- Protects the edge of an underwater drone of 3.4 kg that may hit rock at 2 m/s.
- It runs round a rigid side plate of polycarbonate, whose rim is about 401 mm long and 77 mm high. Measured from the drone's centre plane, the plate lies from 87.3 to 100.9 mm at the nose; its inner face opens 1° aft, and its outer face bows out to 102.5 mm at mid length.
- The rim carries a bead about 1 mm high and 1.6 mm wide along the inner face.
- Inboard of the plate lies the hull's flange, 3.3 mm thick and with nearly the same outline. It is bonded on later, and its edge must be covered too.
- Three lamp domes, 5.5 mm across, stand 3.5 mm ahead of the rim at the nose. They lie 92.5 mm from the centre plane, at mid height and 8.2 mm above and below. They are bonded into bores in the rim after the bumper is moulded. They need shelter, and their light a free way out.
- Room overall: 415 x 92 mm.
- Fresh and salt water, sunlight; 4,000 a year.

A knock at full speed brings ½ x 3.4 x 2² = 6.8 J, so the edge should give and spring back. I choose TPU, injected over the finished plate, which needs no glue or stretching on.

The rubber is 4.3 mm deep. It closes round the bead from both sides, so it can't slide inward or outward. But the bead has no undercut: along the plate's long edges only the bond between TPU and polycarbonate stops the rubber being lifted off and peeled away, so the grade must be one made for moulding onto polycarbonate. An inner lip runs on over the flange with 0.1 to 0.2 mm of clearance, so the plate can be bonded on afterwards. Both edges are bevelled.

The domes end 0.8 mm behind the bumper's nose, so a flat rock meets rubber first. That saves them in slow knocks only. To stop 6.8 J within 0.8 mm takes 6.8 / 0.0008 = 8,500 N on average; on the 310 mm² or so of rubber round the lamps of both bumpers that is 27 N/mm², and soft TPU squeezed by a fifth gives about 5. So at full speed a flat rock strikes the domes. I therefore ask the lamps' designer for flat lenses in their place, 3.5 mm shorter, which end level with the plate's rim. Until they are changed the domes lack shelter, so this bumper mustn't be made before. The rubber then has its whole depth to give: it takes up the 6.8 J when squeezed by 64%, or 2.8 mm (½ x 25 x 0.64² x 310 x 4.3 = 6,800 Nmm, with 25 N/mm² from 5 at a fifth), and a flat rock stops 1.5 mm short of the lenses. A narrow corner of rock can still reach a lens through its mouth.

The shorter lenses cost beam: from 4.3 mm deep, a mouth of 4 mm radius would let the light of a lamp's middle out to only 43° on each side (tangent 4 / 4.3), against 79° with the long domes (4 / 0.8). So I give the mouths a radius of 5 mm, which makes it 49° (5 / 4.3). A flat lens lit through air throws no light further out than that into water (sine 1 / 1.33), so the light of its middle has a free way; of the light from its edge, the recess still cuts off a part toward the sides. Whether this lights the camera's whole picture must be tried under water before the lenses are changed; if it doesn't, the mouths must open wider still, where only 2 mm of rubber is left on either side.

Each lamp lies at the foot of a recess 10 mm wide at the mouth, narrowing to 6 mm round the lens. At 8.2 mm pitch the mouths run into each other, and between them stays a blunt ridge with its crest 1.5 mm behind the nose. A slide in the mould forms the recesses and shuts the plate's empty lamp bores.

The part in build123d (millimetres):

```python
"""Bumper. Moulded over the plate's rim; its inner lip goes round the hull's flange."""

import math
from functools import cache
from build123d import *

PLATE_CURVE = [(0, 0), (0, 9), (2, 25), (11.5, 35.4), (35, 41.8), (85, 43.6), (170, 42), (260, 38.6), (340, 32.2), (388, 23.5), (410, 11), (410, 0)]
LENGTH, WIDTH, HEIGHT = 410, 205, 86
INNER_X, FLARE = 84, 1  # the inner face of the hull's flange and of the bumper: x at the nose, and the angle at which it opens aft
BOW = 1.6  # the plate's outer face falls off by this toward both ends
LIP, BEVEL = 4.3, 1.4  # the bumper's depth, and the width of its bevels
FLANGE = 3.3
BEAD = 1.2
LIGHT_X, LIGHT_PITCH, LIGHT_RECESS, LENS_D = 92.5, 8.2, 10, 5.6  # the recess's mouth lets light out to 49° from a flat lens level with the plate's rim


def tan(angle):
    return math.tan(math.radians(angle))


def smooth(points):
    """The cubic curve of these control points."""
    spans = len(points) - 3
    return Edge.make_bspline(points, [0] * 3 + list(range(spans + 1)) + [spans] * 3, 3)


def moved_in(points, distance):
    """Control points of a parallel curve, to the right of this one."""
    moved = []
    for k, point in enumerate(points):
        before, after = Vector(point) - Vector(points[max(k - 1, 0)]), Vector(points[min(k + 1, len(points) - 1)]) - Vector(point)
        before, after = (before if before.length else after).normalized(), (after if after.length else before).normalized()
        along = (before + after) / (1 + before.dot(after))
        moved.append((point[0] + distance * along.Y, point[1] - distance * along.X))
    return moved


def turned(*profile):
    """A solid of revolution about z, from its corners (radius, z)."""
    with BuildPart() as solid:
        with BuildSketch(Plane.XZ):
            Polygon(*profile, align=None)
        revolve(axis=Axis.Z)
    return solid.part


LIGHTS_Z = (-LIGHT_PITCH, 0, LIGHT_PITCH)


def inner_x(y):
    return INNER_X + y * tan(FLARE)


def outer_x(y):
    return WIDTH / 2 - BOW * (2 * y / LENGTH - 1) ** 2


def plate_outline(inset, x_at, z=0):
    """The bumper's outer edge, moved in by inset (the plate's rim lies at LIP); x_at gives its x at each y."""
    half = moved_in(PLATE_CURVE, inset)
    return Wire([smooth([(x_at(y), y, z + way * high) for y, high in half[::way]]) for way in (1, -1)])


def glue_x(more=0.0):
    """The plane in which side plate and hull are bonded."""
    return lambda y: inner_x(y) + FLANGE + more


def inside_of_face(less):
    """All that lies this far or further inside the plate's bowed outer face."""
    with BuildPart() as solid:
        with BuildSketch():
            with BuildLine():
                ends = [(outer_x(y) - less, y) for y in (-5, LENGTH / 2, LENGTH + 5)]
                ThreePointArc(*ends)
                Polyline(ends[-1], (70, LENGTH + 5), (70, -5), ends[0])
            make_face()
        extrude(amount=HEIGHT, both=True)
    return solid.part


def light_plane(z):
    """On a light's axis at the bumper's nose, z aft."""
    return Plane((LIGHT_X, 0, z), (1, 0, 0), (0, 1, 0))


def light_recess():
    return turned((0, -0.2), (LIGHT_RECESS / 2, -0.2), (LIGHT_RECESS / 2 - 0.05, 0.6), (LENS_D / 2 + 0.25, 2.6), (LENS_D / 2 + 0.12, 6), (0, 6))


@cache
def plate_blank(beyond=0):
    """The side plate before it is hollowed, with the bead that keys the bumper on."""
    with BuildPart() as blank:
        add(Solid.make_loft([plate_outline(LIP - BEAD, glue_x()), plate_outline(LIP - BEAD + 0.1, glue_x(1.6)), plate_outline(LIP - 0.15, glue_x(1.7)),
                             plate_outline(LIP + 0.15, lambda y: WIDTH / 2 + 2)], ruled=True))
        add(inside_of_face(-beyond), mode=Mode.INTERSECT)
    return blank.part


run_out = BEVEL / LIP
with BuildPart() as bumper:
    add(Solid.make_loft([plate_outline(LIP + 1, lambda y: inner_x(y) - run_out), plate_outline(0, lambda y: inner_x(y) + BEVEL),
                         plate_outline(0.17, lambda y: outer_x(y) - BEVEL + 0.2), plate_outline(LIP - 0.5, lambda y: outer_x(y) - 0.2),
                         plate_outline(LIP + 1, lambda y: outer_x(y) - 0.6), plate_outline(LIP + 2, lambda y: WIDTH / 2 + 1)], ruled=True))
    add(plate_blank(4), mode=Mode.SUBTRACT)
    add(Solid.make_loft([plate_outline(LIP - 0.1, lambda y: inner_x(y) - 1), plate_outline(LIP + 0.05, glue_x(0.5))], ruled=True), mode=Mode.SUBTRACT)
    add([light_plane(z) * light_recess() for z in LIGHTS_Z], mode=Mode.SUBTRACT)

result = bumper.part
```
